We need the pin on which a lift table's track rollers turn, 1200 a year. It must also keep the roller on its track when a load bears on the deck's overhang.

Measure from the middle of the arm. The arm's two walls are 50 mm apart outside and 38 inside, with 25 mm holes. The roller's dry bushes have a 25 bore. Beside one hole the arm has a block 4 high, 13.3 from the axis, to stop the pin turning.

On the other side a catch runs along the track. Floor track: a strip 42 to 52 out, 11 above the axis, and a wall at 52. Deck track: a lip 35 to 65 out, 13 below the axis, and an upright at 60.

Roller load is 4 kN, or 8 against a service chock; the catch takes 0.25 kN. The pin must come out by hand.

One pin can do both jobs if it is longer than the arm is wide. Its 25 mm body carries the roller, and a 20 mm stub runs on to 50 mm from the arm's middle. There it overlaps the floor strip by 8 mm and the deck lip by 15, and stays 2 mm off the wall. With a 10 mm radius it clears the strip by 1 mm and the lip by 3, so it touches only when the roller lifts.

The stub is thinner than the body, so the circlip slides over it to its groove just outside the arm.

At the other end is a 30 mm head, 4 thick, with a flat 13 mm from the axis. The flat meets the block, so the pin turns with the arm and wear stays in the bushes.

Taken as a beam over 44 mm, 8 kN gives 57 N/mm². C45 is turned, ground and zinc plated.

The model, in FreeCAD:

```python
"""Hold-down pin. A roller's pin, whose stub reaches over a hold-down rail or under a keep strip."""

import FreeCAD as App
import Part
from FreeCAD import Vector

ARM_W = 50
AXLE_D = 25
PIN_PLAY = 0.04
AXLE_GROOVE = (23.9, 1.3)
FORK_PIN_END, FORK_CLIP = ARM_W / 2 + 4.5, ARM_W / 2 + 0.6  # from the arm's middle
FORK_HEAD_D, FORK_HEAD_T, FORK_HEAD_FLAT = 30, 4, 13  # the flat, from the axis
FORK_GROOVES = (-FORK_CLIP - AXLE_GROOVE[1], ARM_W / 2 - AXLE_GROOVE[1])  # for the circlip, and the grinding relief under the head
STUB_D, STUB_END = 20, 50  # on the rollers' pins


def turned(*profile):
    """The outline (r, z), turned about z."""
    points = [Vector(r, 0, z) for r, z in profile]
    face = Part.Face(Part.makePolygon(points + points[:1]))
    return face.revolve(Vector(0, 0, 0), Vector(0, 0, 1), 360)


def groove(r, start, size):
    """The four corners of a groove (diameter, width) in a turned outline."""
    return [(r, start), (size[0] / 2, start), (size[0] / 2, start + size[1]), (r, start + size[1])]


def headed_pin(*end):
    """Slides into a fork by hand, up to its head, whose flat lies toward +y against the pin stop. end: the corners (r, z) beyond the circlip."""
    r, head, seat = (AXLE_D - PIN_PLAY) / 2, FORK_HEAD_D / 2, ARM_W / 2
    grooves = [corner for start in FORK_GROOVES for corner in groove(r, start, AXLE_GROOVE)]
    pin = turned(*end, (r - 1, -FORK_PIN_END), (r, 1 - FORK_PIN_END), *grooves[:-1], (head, seat), (head, seat + FORK_HEAD_T - 0.5), (head - 0.5, seat + FORK_HEAD_T), (0, seat + FORK_HEAD_T))
    beyond_flat = Part.makeBox(FORK_HEAD_D, head, FORK_HEAD_T + 2, Vector(-head, FORK_HEAD_FLAT, seat - 1))
    return pin.cut(beyond_flat)


r = STUB_D / 2

result = headed_pin((0, -STUB_END), (r - 1, -STUB_END), (r, 1 - STUB_END), (r, -FORK_PIN_END))
Part.show(result)
```
